Two of these, one from each end, make the fixed axle of a small roller. With 36 rollers in a robot, that means 7,200 a year, so keep it quick to make.

Datum is the roller's mid-length, where the two pieces meet. A bearing with an 8 mm bore lies from 16.5 to 21.5 mm; its inner ring is 10.5 mm across outside. The holder's ear starts at 22.55 mm. An M4 screw runs through both pieces and pulls the ears together with up to 3 kN. That force must pass through these pieces and not through the bearing balls.

The roller's core leaves a 14 mm bore around the axle. The floor pushes on the roller with up to 550 N, at worst most of it on one bearing. The bearing must not wander along the axle.

A one-piece axle with a flange at each end couldn't pass the bearings, so each half brings its own. It is turned from 6061 bar in one set-up, with a 4.2 mm bore for the screw.

At 22.5 mm long, the pair is 0.1 mm shorter than the gap between the ears, so it drops in and is then clamped. The force passes end to end: 3,000 N on the 24 mm² of the chamfered tip is 123 MPa, which 6061-T6 carries.

The 10 mm flange, 0.9 mm thick, keeps the bearing off the ear and can touch only its inner ring. The bearing's seat is 7.98 mm. Its 0.02 mm gap takes retaining compound, which holds the ring without loading the balls. The rest is 0.2 mm smaller, so it slides in easily.

Bending is small, since the bearing's middle is only 3.5 mm from the ear.

The model, in build123d:

```python
"""Roller spacer."""

from build123d import *

ROLLER_L = 44
BEARING_RECESS = 0.5
SPACER_L, SPACER_BORE, SPACER_FLANGE, SPACER_FLANGE_T = 22.5, 4.2, 10, 0.9  # two meet in each roller, and make its hollow axle
SPACER_BOND = 0.02  # the gap for the retaining compound that keeps each in its bearing, with no load on the balls
ROLLER_BEARING = (8, 16, 5)
BEARING_FLOOR = ROLLER_L / 2 - BEARING_RECESS - ROLLER_BEARING[2]


def turned(*profile):
    """A round piece from its half section of (radius, z)."""
    with BuildPart() as piece:
        with BuildSketch(Plane.XZ):
            Polygon(*profile, align=None)
        revolve(axis=Axis.Z)
    return piece.part


def spacer_profile():
    """From the roller's middle: a relieved tip, the bearing's seat, and the flange between bearing and ear."""
    a, b, flange = (ROLLER_BEARING[0] - SPACER_BOND) / 2, SPACER_FLANGE / 2, SPACER_L - SPACER_FLANGE_T
    return [(a - 0.5, 0), (a - 0.1, 0.4), (a - 0.1, BEARING_FLOOR - 2), (a, BEARING_FLOOR - 1), (a, flange), (b, flange), (b, SPACER_L - 0.4), (b - 0.4, SPACER_L)]


result = turned((SPACER_BORE / 2, 0), *spacer_profile(), (SPACER_BORE / 2, SPACER_L))
```
